Beside the glass door of a showcase stands a fixed strip of tempered glass, 5 mm thick, 47 mm wide and 0.6 kg. Its top and bottom edges must be held in the sheet-steel cabinet without touching steel.

- Each edge passes through a slot, 7.6 mm wide, in a 1 mm sheet. The lower edge stands on a ledge 16 mm beyond the sheet's outer face; the upper one has the same depth free.
- Along the slot, measured from the strip's free edge: the slot begins 0.5 mm before that edge; the strip ends at 47 mm against a side pane, whose own slot begins at 45.7 mm.
- Nothing may stand above the sheet, where it would show.
- The glass must not rattle when the door is shut, and it is bedded in silicone sealant.
- Indoors, 5 to 35 °C, under bright lamps.
- Two strips per machine, both ends: 2,000 a year.

A U-shaped channel wraps the glass edge. Silicone is soft enough to cushion tempered glass, bonds to the silicone sealant and keeps its shape under the lamps. The section is extruded and cut to length.

The walls are 1.5 mm each side of a 5 mm groove, so the channel is 8 mm wide. The 7.6 mm slot squeezes it by 0.2 mm a side, and that stops the rattle. Chamfers of 0.7 mm on the closed edge start it into the slot.

It is 16 mm high and ends flush with the sheet. A 2 mm base keeps the glass off the ledge and leaves 14 mm of glass held. The length of 45.5 mm stops just short of the side pane's slot.

The channel is open at its ends, so nothing covers the strip's free edge, and the steel at the slot's end is only 0.5 mm away. Glass cut to ±1 mm can be 48 mm wide, and would then touch it. The designer of the two sheets is therefore asked, before they are cut, to begin both slots 2 mm before the free edge instead of 0.5 mm. That leaves 1 mm between the widest glass and the steel, and sealant fills the gap. The channel fits the longer slots at the same length.

The part in FreeCAD (millimetres):

```python
"""Strip gasket. It runs along x, with the middle of its length at x = 0; its closed edge lies on z = 0."""

import FreeCAD as App
import Part
from FreeCAD import Vector

pane_t = 5
pane_x = 378
gasket_w = 8
gasket_h = 16
gasket_base = 2
gasket_wall = (gasket_w - pane_t) / 2
strip_x = 331

gasket_section = [(-gasket_w / 2, 0.7), (0.7 - gasket_w / 2, 0), (gasket_w / 2 - 0.7, 0), (gasket_w / 2, 0.7), (gasket_w / 2, gasket_h), (pane_t / 2, gasket_h), (pane_t / 2, gasket_base),
                  (-pane_t / 2, gasket_base), (-pane_t / 2, gasket_h), (-gasket_w / 2, gasket_h)]
strip_gasket_l = pane_x - gasket_wall - strip_x
length = strip_gasket_l

points = [Vector(-length / 2, y, z) for y, z in gasket_section]
channel = Part.Face(Part.makePolygon(points + points[:1])).extrude(Vector(length, 0, 0))

result = channel
Part.show(result)
```
